A heavy drawer-like head slides rearward out of a cabinet on two tracks. This bar is the foot on which one side of it slides. Lengths run rearward from the track's front stop, widths from the inner face of the track's upright.

- The track's running face is 27 mm wide. A 1 mm glide strip is glued under the bar.
- The head's stainless side wall, 21 to 26 mm from the upright, stands on the bar, 9 mm above the track.
- At the front stop, a hook 9.4 mm above the track holds the nose down.
- An M8 bolt locks the head at 695 mm, 13.5 mm from the upright.
- An M6 stop screw comes down from above at 660 mm, 6 mm from the upright. It must end the travel at 400 mm.
- The head weighs under 145 kg, so one side carries less than 145 × 9.81 / 2 = 711 N.
- It may get wet. Yearly need: 240.

The bar has to slide, lock and end its own travel. It is cut by laser from 304 plate, which can be welded to the stainless side wall and doesn't rust.

It is 8 mm thick. With the glide strip that makes 9 mm, which meets the side wall and leaves 0.4 mm under the front hook. The 25 mm width leaves 1 mm to the track's upright, so the upright guides the head without jamming it.

A relief, 9 mm deep, runs along the outer edge from 257 to 670 mm. The stop screw stands in it with 1 mm of side play. After 400 mm of travel, the relief's front end meets the screw's flank, so no separate stop is needed. Taking the screw out frees the head.

The remaining underside is about 14,000 mm². With the head fully in, 711 N presses on it with only 0.05 N/mm² on average. The bar is 708 mm long, which leaves 8.5 mm of steel behind the 9 mm hole for the locking bolt.

The part in CadQuery (millimetres):

```python
"""Runner, without its glide strip; the stop screw stands in the relief of its outer edge, which faces the track's upright.

Y runs rearward from 10 mm behind the track's front stop, so lengths from the stop are 10 mm more.
X runs from the bar's middle toward the upright, whose face is at X 13.5; Z0 is at half thickness.
The 212.5 in LOCK_BOLT is measured from the middle of the head and isn't used here.
"""

import cadquery as cq

TRAVEL_STOP_Y = 650
HEAD_TRAVEL = 400
RUNNER = (25, 8)
RUNNER_Y = (-10, 698)
RUNNER_RELIEF = 9
LOCK_BOLT = (212.5, 685)
CLEAR = {3: 3.4, 4: 4.5, 5: 5.5, 6: 6.6, 8: 9}

thickness = RUNNER[1]

half = RUNNER[0] / 2
relief_x = (half - RUNNER_RELIEF, RUNNER[0])
relief_y = (TRAVEL_STOP_Y - HEAD_TRAVEL - 3, TRAVEL_STOP_Y + 10)

relief = (
    cq.Workplane("XY", origin=(relief_x[0], relief_y[0], 0))
    .box(relief_x[1] - relief_x[0], relief_y[1] - relief_y[0], 2 * thickness, centered=(False, False, True))
    .edges("|Z")
    .fillet(3)
)

runner = (
    cq.Workplane("XY", origin=(0, RUNNER_Y[0], 0))
    .box(RUNNER[0], RUNNER_Y[1] - RUNNER_Y[0], thickness, centered=(True, False, True))
    .cut(relief)
    .faces(">Z")
    .workplane(origin=(0, LOCK_BOLT[1], 0))
    .hole(CLEAR[8])
)

result = runner
```
